Between the front winding head of an 84 V motor and its aluminium end cap there are only 2.5 mm, and this part must keep a loose strand from touching the metal. The crowns of the winding cover a ring from 34.5 to 53.3 mm in diameter; the cap's flat face reaches out to 59 mm and is cooled by water from behind. Flush in it, under three countersunk screws, lies a 48.5 mm aluminium bearing retainer with a 28 mm opening, in which a 19 mm shaft collar turns. A 2.5 mm leak-test hole in the cap's face, 26.5 mm from the axis, must stay open; 1,500 are needed a year.

A flat barrier with no load can be a cut sheet. I use self-adhesive PET 0.5 mm thick, cut on a steel-rule die and stuck on the cap and the retainer, over its screws. PET suits about 130 °C, less than a winding can reach, but here it lies on water-cooled metal, and 2 mm of air remain between it and the crowns.

The outside is 58 mm, so it overlaps the winding by more than 2 mm, except at the notch, and still ends on the flat face. The hole is 24 mm. That covers the edge of the 28 mm opening and leaves 2.5 mm to the turning collar.

A notch 4 mm wide runs in from the rim past the leak-test hole. It leaves 0.75 mm round the hole, so the disc may be stuck on slightly off without closing it. Under the winding's edge it leaves about 2 mm of metal bare, behind 2.5 mm of air.

The part in OpenSCAD (millimetres):

```openscad
// Head insulator. A notch on +x leaves the leak-test port open.

$fn = 192;

port_r = 26.5;

// on the cap, 2 clear of the front crowns
insulator_d = 58;
insulator_id = 24;
insulator_t = 0.5;
insulator_notch = 4;

module notch() {
    hull()
        for (x = [port_r, insulator_d / 2])
            translate([x, 0])
                circle(d = insulator_notch);
}

linear_extrude(height = insulator_t)
    difference() {
        circle(d = insulator_d);
        circle(d = insulator_id);
        notch();
    }
```
